Air at up to 8 bar drives this piston 7.25 mm upward in a 50.8 mm bore, and back again, to work a gripper's jaws. With its lower face as datum in the down position, a wall 16.2 mm up, with a 12.9 mm hole, must stop it at full travel; a 12.7 mm steel rod comes down through that hole to 6.15 mm and is held by a #10-32 cap screw from below, its head 4.83 mm high over a 9 x 1 mm sealing washer, while the end cap's dished floor lies 4.0 mm beneath the datum. It also carries an AS568-032 four-lobed seal of 1.78 mm section, a 1/8 x 1/16 in wear band that does the guiding, and a 45 x 39 x 2 mm ring magnet for switches at any angle; yearly need, 500.

Every feature is round about one axis, so the piston is turned from 6061-T6 bar in two chuckings, the magnet's groove included. The light alloy suits a moving part.

The rim is 50.5 mm across, 0.15 mm clear of the bore all round, so only the wear band and the seal touch. A 47.7 mm gland squeezes the seal by 0.23 mm.

A 17 mm hub reaches 8.95 mm above the datum and lands on the wall after 7.25 mm. Its 12.73 mm pilot, 2.8 mm deep, centres the rod.

The underside is dished 3.4 mm. Without the dish, the washer and screw head would reach 5.8 mm down and hit the cap; with it they reach 2.4 mm. The magnet sits flush in the upper face.

CAD program (CadQuery, mm):

```python
"""Piston."""

from math import radians, tan
import cadquery as cq

INCH = 25.4
LEAD_IN = 0.3
JAW_STROKE = 0.2 * INCH
WEDGE_ANGLE = 35  # from the piston's axis; greased (friction 0.08), each jaw grips with 380 N and spreads with 407 N at 5.5 bar
PISTON_STROKE = JAW_STROKE / tan(radians(WEDGE_ANGLE))
BORE_D = 2 * INCH
ROOF_Z = 23.5
GLAND_W = 2.3
PISTON_Z, PISTON_T = 7.3, 8.1
PISTON_D = BORE_D - 0.3  # only its wear band touches the bore
PISTON_SEAL_Z, PISTON_GLAND_D = 2.05, 47.7
BAND_T = INCH / 16
BAND_D = BORE_D - 0.06
BAND_Z, BAND_GROOVE_W = 5.65, 3.3
BAND_GROOVE_D = BAND_D - 2 * BAND_T
PISTON_DISH_D, PISTON_DISH_DEPTH = 44, 3.4
HUB_D = 17
HUB_H = ROOF_Z - PISTON_STROKE - PISTON_Z  # the hub lands on the roof when the jaws are open
PILOT_D, PILOT_DEPTH = 12.73, 2.8
BOLT_HOLE_D = 5.1
MAGNET_OD, MAGNET_ID, MAGNET_T = 45, 39, 2  # a ring, so that the piston may stand at any angle
GLUE_GAP = 0.1

r, hub, pilot, dish = PISTON_D / 2, HUB_D / 2, PILOT_D / 2, PISTON_DISH_D / 2
piston = (
    cq.Workplane("XZ")
    .polyline([(dish, 0), (r - LEAD_IN, 0), (r, LEAD_IN), (r, PISTON_T - LEAD_IN), (r - LEAD_IN, PISTON_T), (hub, PISTON_T),
               (hub, HUB_H - LEAD_IN), (hub - LEAD_IN, HUB_H), (pilot + LEAD_IN, HUB_H), (pilot, HUB_H - LEAD_IN),
               (pilot, HUB_H - PILOT_DEPTH), (BOLT_HOLE_D / 2, HUB_H - PILOT_DEPTH),
               (BOLT_HOLE_D / 2, PISTON_DISH_DEPTH), (dish, PISTON_DISH_DEPTH)])
    .close()
    .revolve(360, (0, 0), (0, 1))
)

# Grooves for the seal, the wear band and the magnet
seal_groove = (
    cq.Workplane("XY", origin=(0, 0, PISTON_SEAL_Z - GLAND_W / 2))
    .circle(BORE_D / 2)
    .circle(PISTON_GLAND_D / 2)
    .extrude(GLAND_W)
)
band_groove = (
    cq.Workplane("XY", origin=(0, 0, BAND_Z - BAND_GROOVE_W / 2))
    .circle(BORE_D / 2)
    .circle(BAND_GROOVE_D / 2)
    .extrude(BAND_GROOVE_W)
)
magnet_groove = (
    cq.Workplane("XY", origin=(0, 0, PISTON_T - MAGNET_T))
    .circle(MAGNET_OD / 2 + GLUE_GAP)
    .circle(MAGNET_ID / 2 - GLUE_GAP)
    .extrude(MAGNET_T)
)

result = piston.cut(seal_groove).cut(band_groove).cut(magnet_groove)
```
